A small display sits behind a window in a 2 mm thick front wall. Its outermost pixels are lit as a status colour, and this part carries their light to the front as a border round the glass.
- Datum: the centre of the display's lit surface, which is level with the wall's back.
- Window: 23.5 mm square, corners R1.8.
- Pocket for a moulding gate: in the wall's back, open to the window at the middle of its right side as seen from the front; 4 mm high, 1.1 mm deep from the back, and reaching 0.6 mm beyond the window's edge.
- Cover glass inside it: 20.6 mm square, corners R0.5, standing 2 mm above the lit surface.
- The border finishes flush with wall and glass, and is bonded to the display.
- Fingers touch it; indoor air, 0 to 40 °C.
- One per unit, 10,000 a year.

The gap between glass and window is 1.45 mm a side, and light must cross its full 2 mm depth. A solid clear frame does this without a lamp. I mould it in polycarbonate, which is clear and tough enough for fingers.

The frame is 23.2 mm square outside with a 1.2 mm wall. That leaves 0.15 mm to the window and 0.1 mm to the glass, so it drops in and still looks like a continuous border. Corners are R1.8 outside and R0.6 inside, to follow the neighbours.

Both faces have 1° of draft, which thins the wall by only 0.07 mm toward the front. The gate goes at the back of the right side, where the pocket clears a stub of 0.5 mm; the 0.15 mm gap alone would not. The back is flat, for the clear bond to the pixels. The border shows only what the display emits, so it goes dark when the display does.

CAD program (CadQuery, mm):

```python
"""Light guide. The lit border of the screen: it is bonded on the display's outermost rows of pixels, and brings their light to the front."""

import cadquery as cq

PANEL_WALL = 2
DRAFT = 1
GUIDE_W = 23.2
GUIDE_WALL = 1.2
GUIDE_R = 1.8

outline = cq.Sketch().rect(GUIDE_W, GUIDE_W).vertices().fillet(GUIDE_R)
window = (
    cq.Sketch()
    .rect(GUIDE_W - 2 * GUIDE_WALL, GUIDE_W - 2 * GUIDE_WALL)
    .vertices()
    .fillet(GUIDE_R - GUIDE_WALL)
)

guide = (
    cq.Workplane("XY")
    .placeSketch(outline)
    .extrude(PANEL_WALL, taper=DRAFT)
    .cut(cq.Workplane("XY").placeSketch(window).extrude(PANEL_WALL, taper=-DRAFT))
)

result = guide
```
